Wanted: the front wall of a grab's head, a welded box between two coupler cheeks. It stands against the box's front edge and leans forward 4 degrees. Heights run along the wall from its foot, widths from the centre line.

- Box: sides out to ±200 mm, top cover at 405 mm. The cover's front edge needs shelter from sliding rubble.
- Cheeks: from 170 to 230 mm out. Up to 405 mm high, their inner 30 mm is cut away. Their front ends rest on the wall at 374 mm.
- A valve block passes through the wall, 140 mm wide, from about 92 to 268 mm high. Valves stand out of its sides to ±135 mm, and plugs are screwed in from below. It is fitted and serviced from the front.
- The wall helps the head to stand a 30 kN push.
- 150 a year.

The valve block wants a big hole and the push wants metal, so I put the metal where the cheeks come down.

At its foot the wall is as wide as the box. Just above, it widens to 222 mm and then to 230 mm from the centre, the cheek's outer face. Its shoulders at 374 mm carry the cheeks' 30 mm ends. Between the shoulders the wall runs on up and fills the cut-away corners. A last step, 340 mm wide, rises 19 mm above the cover's underside as a lip against rubble.

The window is 356 mm across where the valves are, 43 mm clear of each for a spanner, and its foot lies 40 mm below the block, so the plugs can be reached. It narrows above and below, which leaves gussets in the corners, and those are rounded to 14 mm. Beside it stand strips 45 to 50 mm wide.

Such a frame needs more than sheet: 8 mm S355, laser-cut flat in one piece. All steps come free with the cut.

The model, in OpenSCAD:

```openscad
// Front wall. The cheeks stand on its shoulders, and its upper corners fill their rebates.

$fn = 96;
eps = 0.01;

COUPLER_W = 338;
COUPLER_PLAY = 1;
HEAD_X = 200;
CHEEK_T = 60;
WALL_T = 8;
WALL_H = 424;
WALL_SHOULDER = 374;
WALL_NOTCH = 48;
WALL_HIP = 222;
WINDOW = [[105, 52], [158, 106], [178, 114], [178, 308], [150, 316], [122, 370]];
COVER_H = 405;
CHEEK_IN = COUPLER_W / 2 + COUPLER_PLAY;
CHEEK_OUT = CHEEK_IN + CHEEK_T;

half = [[HEAD_X, 0], [HEAD_X, WALL_NOTCH - 8], [WALL_HIP, WALL_NOTCH + 8], [CHEEK_OUT, WALL_SHOULDER], [HEAD_X, WALL_SHOULDER],
        [HEAD_X, COVER_H], [CHEEK_IN, COVER_H], [CHEEK_IN, WALL_H]];

function unit(v) = v / norm(v);

// The right half of an outline, closed by its mirror image
function both_sides(pts) =
    concat(pts, [for (i = [len(pts) - 1 : -1 : 0]) [-pts[i].x, pts[i].y]]);

// Arc of radius r in the corner p between its neighbours a and b
function corner(a, p, b, r) =
    let (
        u = unit(a - p),
        v = unit(b - p),
        h = acos(u * v) / 2,
        m = unit(u + v),
        c = p + m * r / sin(h),
        mid = atan2(-m.y, -m.x),
        sweep = -sign(cross(u, v)) * (90 - h),
        n = ceil($fn / 4)
    )
    [for (i = [0 : n]) let (t = mid + sweep * (2 * i / n - 1)) c + r * [cos(t), sin(t)]];

// Rounds the corners that lie between the heights low and high
function fillet(pts, r, low, high) =
    let (n = len(pts))
    [for (i = [0 : n - 1])
        each (pts[i].y > low && pts[i].y < high
            ? corner(pts[(i + n - 1) % n], pts[i], pts[(i + 1) % n], r)
            : [pts[i]])];

module face() {
    polygon(fillet(both_sides(half), 12, 0, WALL_SHOULDER));
}

module window() {
    polygon(fillet(both_sides(WINDOW), 14, 0, WALL_H));
}

module wall() {
    difference() {
        linear_extrude(WALL_T) face();
        translate([0, 0, -eps]) linear_extrude(WALL_T + 2 * eps) window();
    }
}

wall();
```
